- Body of an upright electric gas heater: nitrogen with up to 5% hydrogen enters near the top, passes the heating rods and leaves at the bottom.
- Datum: the body's lower end, on its axis.
- An outlet cone joins at 0 and a ring flange at 1,200 mm; both are made to suit the body's diameter.
- The heater hangs from the flange and reaches down to 25 mm. Its baffles are 157.5 mm in diameter, and it must lift out upward. Gas should not slip past the baffles.
- The inlet tube, 25.4 mm outside, comes in square to the axis at 1,120 mm.
- Two legs, 50 mm wide, hold the body on opposite sides, up to 307 mm.
- 14 bar design pressure; wall up to 310 °C; allow 95 MPa. The gas is of 1 ppb purity.
- 20 a year.

The heater's baffles decide the bore. Standard pipe of 168.3 x 3.4 mm has 161.5 mm inside: 2 mm of play all round, enough to draw the heater out, and little enough that most of the gas follows the baffles across the rods.

At 14 bar the plain wall sees 1.4 x 161.5 / (2 x 3.4) = 33 MPa. At the edge of a bare inlet hole in so thin a curved wall the peak is about 3.8 times that, 125 MPa. This is over the 95 MPa allowed, but that limit is for the plain wall and not for a local peak; the hole is judged by the metal round it. The pressure needs 1.4 x 80.75 / (95 - 0.6 x 1.4) = 1.2 mm of wall, so the hole takes away 25.6 x 1.2 = 31 mm2 of needed section, and the spare 2.2 mm of wall beside it gives back 25.6 x 2.2 = 56 mm2. So a stock wall will do, and no plate has to be rolled for 20 a year.

The pipe is 316L, sawn square to 1,200 mm and electropolished. Its only opening is a 25.6 mm hole, 80 mm below the top. The 25.4 mm inlet tube fits into it with 0.1 mm round it and is welded there. Cool gas entering so high also keeps heat from the flange and its seal.

CAD program (CadQuery, mm):

```python
"""Preheater shell."""

import cadquery as cq

STREAM_D = 25.4
PREHEATER_D = 168.3
PREHEATER_WALL = 3.4
PREHEATER_SHELL = 1200

outside = PREHEATER_D
inside = PREHEATER_D - 2 * PREHEATER_WALL
length = PREHEATER_SHELL
holes = [(STREAM_D + 0.2, length - 80)]

result = cq.Workplane("XY").circle(outside / 2).circle(inside / 2).extrude(length)

for d, z in holes:  # radial, toward -x
    bore = cq.Workplane("YZ", origin=(0, 0, z)).circle(d / 2).extrude(-outside)
    result = result.cut(bore)
```
